Coils are wound by needle straight onto the teeth of a motor's stator. At both ends of each tooth the wire needs a guide that also insulates it from the core, at 400 V and up to 130 °C.

- Tooth: 11 mm wide, wound between 38.5 and 52.5 mm from the motor's axis. There are twelve, 30° apart.
- Slot film stands 1.5 mm out of the core on both sides of the tooth, and crosswise at both ends of the wound length.
- Each slot opens to the bore through a mouth 3 mm wide, between tooth heads 16.4 mm wide. The needle reaches in through this mouth and runs out past the guides at both ends.
- Coil: 74 turns of two 0.56 mm wires, piled up to 9.4 mm above the core at its outer end.
- A flat wiring board rests on the guides, 10 mm above the core.
- The stator's bore is 72 mm across and must stay free.
- The same part should serve both ends of the core. Resin covers everything later.
- 72,000 a year.

At 72,000 a year this is a moulded part. Glass-filled, flame-retardant PBT insulates and stays stiff under the pull of the wire when warm.

The shape is a saddle with a cheek at each end. The saddle is as wide as the tooth and 2.5 mm high, which keeps the copper off the core's edge; its upper edges have a radius of 1 so that the wire isn't bent sharply. The cheeks stand 14 mm apart and 10 mm high, just above the pile of wire, and carry the board. They are 1.6 mm thick. The inner one is 16.4 wide and the outer one 26, so neighbours 30° apart don't touch.

The inner cheek is only as wide as the tooth's head, because the needle must pass between it and the next one. That leaves a gap of 3.3 mm at the core, in front of a slot mouth of 3 mm. A cheek of 18.8 mm, nearly as wide as the coil there, would leave only 1.0 mm, and the two wires alone take 1.1 mm side by side.

No clip is needed. The standing film locates the saddle sideways and the cheeks lengthwise, and the first turns tie it down. The part is symmetrical, so one shape fits both ends. The mould parts on the face that lies on the core, and the cheeks taper by 1° away from it.

The model, in FreeCAD:

```python
"""Bobbin. Half a bobbin: a saddle on the end of a tooth, with a cheek at each end; the standing slot film locates it. The core's face is z = 0, and x is measured from the motor's axis."""

import math
import FreeCAD as App
import Part
from FreeCAD import Vector

SLOTS = 12
TOOTH_W = 11
HEAD_W = 16.4  # the inner cheek is no wider than the tooth's head, so that the needle can pass
SHOE_X = 38.5
YOKE_X = 52.5
FILM_T = 0.25
SADDLE_H, SADDLE_R, BOBBIN_H, CHEEK_T = 2.5, 1, 10, 1.6


def coil_half_width(x):
    return x * math.tan(math.pi / SLOTS) - FILM_T / 2 / math.cos(math.pi / SLOTS)


saddle = Part.makeBox(
    YOKE_X - SHOE_X + CHEEK_T, TOOTH_W, SADDLE_H, Vector(SHOE_X - CHEEK_T / 2, -TOOTH_W / 2, 0)
)
top_edges = [
    e for e in saddle.Edges
    if e.CenterOfMass.z > SADDLE_H - 0.01 and abs(e.CenterOfMass.y) > TOOTH_W / 2 - 0.01
]
bobbin = saddle.makeFillet(SADDLE_R, top_edges)

inset = BOBBIN_H * math.tan(math.radians(1))
cheeks = []
for x, way, width in ((SHOE_X, -1, HEAD_W), (YOKE_X, 1, 2 * coil_half_width(YOKE_X) - CHEEK_T)):
    x_min = x + way * CHEEK_T / 2 - CHEEK_T / 2
    x_max = x_min + CHEEK_T
    # a wedge tapers along y, so it is stood up onto z
    cheek = Part.makeWedge(
        x_min, 0, -width / 2, -width / 2 + inset, x_min + inset,
        x_max, BOBBIN_H, width / 2, width / 2 - inset, x_max - inset,
    )
    cheek.rotate(Vector(0, 0, 0), Vector(1, 0, 0), 90)
    cheeks.append(cheek)

result = bobbin.multiFuse(cheeks).removeSplitter()
Part.show(result)
```
